- Link between the first two joints of a robot arm: one axis vertical, one level, crossing at the datum point.
- Vertical joint: its unit comes up from below and is held here. Its 85 mm flange seats 122 below the datum; a 66 mm body rises through it, and its electronics end about 50 below. Eight M4 screws on a 75 circle come up through the flange, and a 3 mm dowel on the same circle stands out of it.
- The fixed foot under it ends 100 below the datum in a 91 mm bore, sealed on a 90 mm spigot of this link. A plastic ring, 98 across and 4.5 high, is glued under this link's barrel and leaves a 0.5 mm gap above the foot.
- Level joint: this link is screwed to its output, a 62 mm flange whose face lies 23 out, with eight M5 threads on a 52 circle and a 4 mm dowel. The joint's 89 mm case turns inside this link; the next link starts 61.5 out and is 98 across.
- Wiring passes from joint to joint and must stay reachable.
- Peak torque 150 N·m at either joint; outdoors; 40 a year.

Two joints at right angles, one housed and one driven, make this link an elbow of two 98 mm barrels. It is sand cast in A356 with 4 mm walls, rounded at 40 mm outside and blended with 10 mm in the throat, where bending is highest.

An emergency stop is estimated to load it to about 150 MPa, still to be tested. The alloy yields near 90 as cast, so T6 treatment is a condition.

In the lower barrel a 9 mm thick ring, bored to 66, centres the first joint and takes its M4 threads. In the other a 7 mm web bolts to the second joint's output, and a 90 mm bore clears the turning case.

The M5 screws of that web can only be driven from behind. The back corner is therefore left open, from 8 mm behind the vertical axis, with four M3 lugs for a cover. The same opening reaches the wiring.

The model, in CadQuery:

```python
"""Shoulder."""

import math
import cadquery as cq

J2_Z = 240
SEAM = 0.5
SHOULDER_D = 98
SHOULDER_WALL = 4
FOOT_H = 140
RING_H = 4.5
SPIGOT_D = 90
SPIGOT_BORE = 82
J1_FACE = 53
J2_FACE = 23
J2_SEAM = 61
SHOULDER_CORNER = 40
THROAT = 10
SHOULDER_LUGS = ((30, 26), (31, -38))
WINDOW_Y, WINDOW_Z = -8, -54  # the window's inner edges
CLOSE = 0.01
LEAD = 0.4
WAY = 30  # through each web

# The size 25 joint cartridge. Depths run from the output face inward.
PCD = 75  # the long screws
SCREW = 4
BARREL = 90  # the links are bored to this
MOTOR_D = 66
SEAT = 65
SEAT_RING = 9
PLATE_D = 62  # output flange
OUT_PCD = 52  # screws of the driven link
OUT_CLEAR = 5.5
DOWEL = (4, 22.5)  # diameter, angle
CLOCK_PIN_D = 3
WEB = 7  # of the driven link
HEAD = 2.8  # the driven link's floor clears the screw heads

TOP = FOOT_H + RING_H + SEAM - J2_Z
STEPS = 8  # sections along the bend
TOL = 1e-3


def circle_of(pcd, angles):
    return [(pcd / 2 * math.cos(math.radians(a)), pcd / 2 * math.sin(math.radians(a))) for a in angles]


def bend_point(shift, radius, angle):
    """A point (y, z) on a bend that is shifted toward the throat."""
    a = math.radians(angle)
    return shift + radius * (1 - math.sin(a)), -shift - radius * (1 - math.cos(a))


def shoulder_body(wall=0.0, foot=TOP):
    """Two barrels that meet square: round at the outer corner and blended in the throat."""
    r = SHOULDER_D / 2 - wall

    def rail(shift, radius):
        return [cq.Vector(0, *bend_point(shift, radius, 90 * k / STEPS)) for k in range(STEPS + 1)]

    middle = rail(0, THROAT)
    inner, outer = rail(r, THROAT + wall), rail(-r, SHOULDER_CORNER - wall)

    def half_bend(crest):  # runs a little past the middle
        sections = []
        for m, c in zip(middle, crest):
            out = c - m
            arc = cq.Edge.makeEllipse(out.Length, r, m, out.cross(cq.Vector(1, 0, 0)), out, -100, 100)
            chord = cq.Edge.makeLine(arc.endPoint(), arc.startPoint())
            sections.append(cq.Wire.assembleEdges([arc, chord]))
        return cq.Workplane(obj=cq.Solid.makeLoft(sections))

    # everything on the throat's side of the middle
    start, end = bend_point(0, THROAT, -30), bend_point(0, THROAT, 120)
    throat_side = (
        cq.Workplane("YZ")
        .moveTo(*start)
        .threePointArc(bend_point(0, THROAT, 45), end)
        .lineTo(end[0], -100)
        .lineTo(100, -100)
        .lineTo(100, start[1])
        .close()
        .extrude(60, both=True)
    )

    # the barrels, cut to the ends of the bend
    def tips(k):
        m = middle[k]
        a, b = (m + (crest[k] - m) * 1.2 for crest in (inner, outer))
        return (a.y, a.z), (m.y, m.z), (b.y, b.z)

    a, m, b = tips(0)
    j2_room = cq.Workplane("YZ").polyline([a, m, b, (100, b[1]), (100, a[1])]).close().extrude(60, both=True)
    j2_barrel = cq.Workplane("XZ", origin=(0, J2_SEAM, 0)).circle(r).extrude(90).intersect(j2_room)

    a, m, b = tips(-1)
    foot_room = cq.Workplane("YZ").polyline([a, m, b, (b[0], -150), (a[0], -150)]).close().extrude(60, both=True)
    foot_barrel = cq.Workplane("XY", origin=(0, 0, foot)).circle(r).extrude(120).intersect(foot_room)

    return (
        half_bend(inner)
        .intersect(throat_side)
        .union(half_bend(outer).cut(throat_side), tol=TOL)
        .union(j2_barrel, tol=TOL)
        .union(foot_barrel, tol=TOL)
    )


def mirrored(spots):
    return [(side * u, v) for u, v in spots for side in (-1, 1)]


def shoulder_lugs():
    face = cq.Workplane("XZ", origin=(0, WINDOW_Y, 0))
    spots = mirrored(SHOULDER_LUGS)
    lugs = face.pushPoints(spots).circle(4.5).extrude(-9)
    for x, z in spots:
        lugs = lugs.union(face.center(x + math.copysign(9, x), z).rect(18, 9).extrude(-9))
    return lugs.intersect(shoulder_body(SHOULDER_WALL - 1.5))


def make_shoulder():
    seat = J1_FACE + SEAT - J2_Z

    # hollow elbow, with a rim left at the foot
    link = shoulder_body().cut(shoulder_body(SHOULDER_WALL, TOP + 4))
    link = link.cut(cq.Workplane("XY", origin=(0, 0, TOP)).circle(SPIGOT_BORE / 2).extrude(10))

    window = (
        cq.Workplane("XY")
        .box(120, 62, 124, centered=(True, False, False))
        .edges("|X and >Y and <Z")
        .fillet(10)
        .translate((0, WINDOW_Y - 62, WINDOW_Z))
    )
    link = link.cut(window).union(shoulder_lugs())

    # spigot, and the ring in it that centres a cartridge and takes its long screws
    spigot = (
        cq.Workplane("XZ")
        .polyline([
            (MOTOR_D / 2 + LEAD, seat),
            (SPIGOT_D / 2 - LEAD, seat),
            (SPIGOT_D / 2, seat + LEAD),
            (SPIGOT_D / 2, TOP),
            (SPIGOT_BORE / 2, TOP),
            (SPIGOT_BORE / 2, seat + SEAT_RING),
            (MOTOR_D / 2, seat + SEAT_RING),
            (MOTOR_D / 2, seat + LEAD),
        ])
        .close()
        .revolve(360, (0, 0), (0, 1))
    )
    mounting = [a for a in range(0, 360, 30) if a % 90]
    seat_plane = cq.Workplane("XY", origin=(0, 0, seat))
    spigot = spigot.cut(
        seat_plane.pushPoints(circle_of(PCD, mounting)).circle(SCREW / 2).extrude(SEAT_RING)
    ).cut(
        seat_plane.pushPoints(circle_of(PCD, [15 - 90])).circle((CLOCK_PIN_D + 0.1) / 2).extrude(SEAT_RING)
    )
    link = link.union(spigot)

    # the web in a driven link, with its pilot for the output flange and a way for the harness
    web = cq.Workplane(cq.Plane(origin=(0, J2_FACE - WEB, 0), xDir=(1, 0, 0), normal=(0, 1, 0)))
    depth = J2_SEAM - J2_FACE
    link = link.union(web.circle((SHOULDER_D - 1) / 2).extrude(WEB + depth))
    barrel = (
        cq.Workplane("XY", origin=(0, J2_FACE, 0))
        .polyline([
            (0, 0),
            (PLATE_D / 2, 0),
            (PLATE_D / 2, HEAD - LEAD),
            (PLATE_D / 2 + LEAD, HEAD),
            (BARREL / 2, HEAD),
            (BARREL / 2, depth),
            (0, depth),
        ])
        .close()
        .revolve(360, (0, 0), (0, 1))
    )
    link = (
        link.cut(barrel)
        .cut(web.circle(WAY / 2).extrude(WEB))
        .cut(web.pushPoints(circle_of(OUT_PCD, range(0, 360, 45))).circle(OUT_CLEAR / 2).extrude(WEB))
        .cut(web.pushPoints(circle_of(OUT_PCD, [DOWEL[1]])).circle((DOWEL[0] + CLOSE) / 2).extrude(WEB))
    )

    # screw holes in the lugs
    screws = (
        cq.Workplane("XZ", origin=(0, WINDOW_Y, 0))
        .pushPoints(mirrored(SHOULDER_LUGS))
        .circle(1.5)
        .extrude(-9)
    )
    return link.cut(screws)


result = make_shoulder()
```
